This part hangs a wheel's gearmotor under the controller of a small classroom robot. Each robot has a left and a right drive, so we need 10,000 a year, and I want one part for both sides.

Datum: the underside of the controller's flange, at the robot's middle.

- The flange is 2.5 thick, with 4 mm holes every 16 mm along a line 48 out from the middle, one of them at y 0.
- The gearbox's flat inner face stands 56 out. Its 5.4 mm output shaft ends flush with that face, at y −24, 16 below the datum.
- Two M3 screws pass through the gearbox 20.5 ahead of the shaft, 8.75 above and below it.
- Cross members fill the space behind y −43 and ahead of y 43.

The wheel carries up to 3.2 N, 36.5 outboard of the gearbox face. Pupils handle the part, indoors.

An angle does the job: one leg lies under the flange, the other stands against the gearbox. I pierce and blank it from 1.5 mm aluminium 5052-H32 and bend it once, with inner radius 1.5.

It is 48 long, with legs of 12.5 and 30. Five 4 mm holes at 8 mm pitch lie 8 from the corner; the outer pair, 32 apart, meets the flange's holes.

For both sides to share it, the motor's holes are mirrored about the middle: 3.4 mm screw holes at ±12.5 and 7 mm holes at ±8. The large hole keeps the turning shaft's end off the sheet. One further 3.4 mm hole lies near an end.

The wheel bends the tall leg with 3.2 N × 36.5 mm = 117 N mm. Across the upper screw holes 37.8 mm of width is left: 117 / (37.8 × 1.5² / 6) = 8 MPa, far below yield. Free corners are rounded to 3.9 for small hands.

The model, in CadQuery:

```python
"""Motor bracket, drawn upside down: z points down from the underside of the controller's flange.
The origin is the outer corner at mid-length, which stands 56 out from the robot's middle, at y -16."""

import cadquery as cq

PITCH, HOLE = 8, 4
SHEET, BEND_R = 1.5, 1.5
CORNER_R = 3.9
BEAM_LEG = 12.5
MOTOR_BRACKET_L, MOTOR_BRACKET_H, MOTOR_BRACKET_HOLES = 48, 30, 5
M3_CLEAR = 3.4
SHAFT_CLEAR = 7
AXLE_Y, AXLE_Z = -24, 33.5
DECK = AXLE_Z + 2 * PITCH
MOTOR_BRACKET_Y = -2 * PITCH
TT_SCREWS = [(20.5, z) for z in (-8.75, 8.75)]


def angle(length, top, leg, columns):
    """An L section along x with its corner at the origin, and one row of holes in the top."""
    bend = BEND_R + SHEET
    holes = (
        cq.Workplane("XY")
        .center(0, PITCH)
        .rarray(PITCH, PITCH, columns, 1)
        .circle(HOLE / 2)
        .extrude(SHEET, both=True)
    )
    return (
        cq.Workplane("YZ")
        .moveTo(0, leg)
        .lineTo(0, bend)
        .tangentArcPoint((bend, 0), relative=False)
        .lineTo(top, 0)
        .lineTo(top, SHEET)
        .lineTo(bend, SHEET)
        .tangentArcPoint((SHEET, bend), relative=False)
        .lineTo(SHEET, leg)
        .close()
        .extrude(length / 2, both=True)
        .edges("(|Y and >Z) or (|Z and >Y)")
        .fillet(CORNER_R)
        .cut(holes)
    )


def motor_bracket_holes():
    """Diameter and places in the wall; the motor's holes are symmetric, so that one bracket serves both sides."""
    shaft, drop = AXLE_Y - MOTOR_BRACKET_Y, DECK - AXLE_Z
    screws = [(side * (shaft + y), drop + z) for side in (-1, 1) for y, z in TT_SCREWS]
    spare = (screws[0][0] - PITCH, screws[0][1])
    return [(M3_CLEAR, [*screws, spare]), (SHAFT_CLEAR, [(x, drop) for x in (-shaft, shaft)])]


part = angle(MOTOR_BRACKET_L, BEAM_LEG, MOTOR_BRACKET_H, MOTOR_BRACKET_HOLES)
for d, spots in motor_bracket_holes():
    part = part.cut(cq.Workplane("XZ").pushPoints(spots).circle(d / 2).extrude(SHEET, both=True))

result = part
```
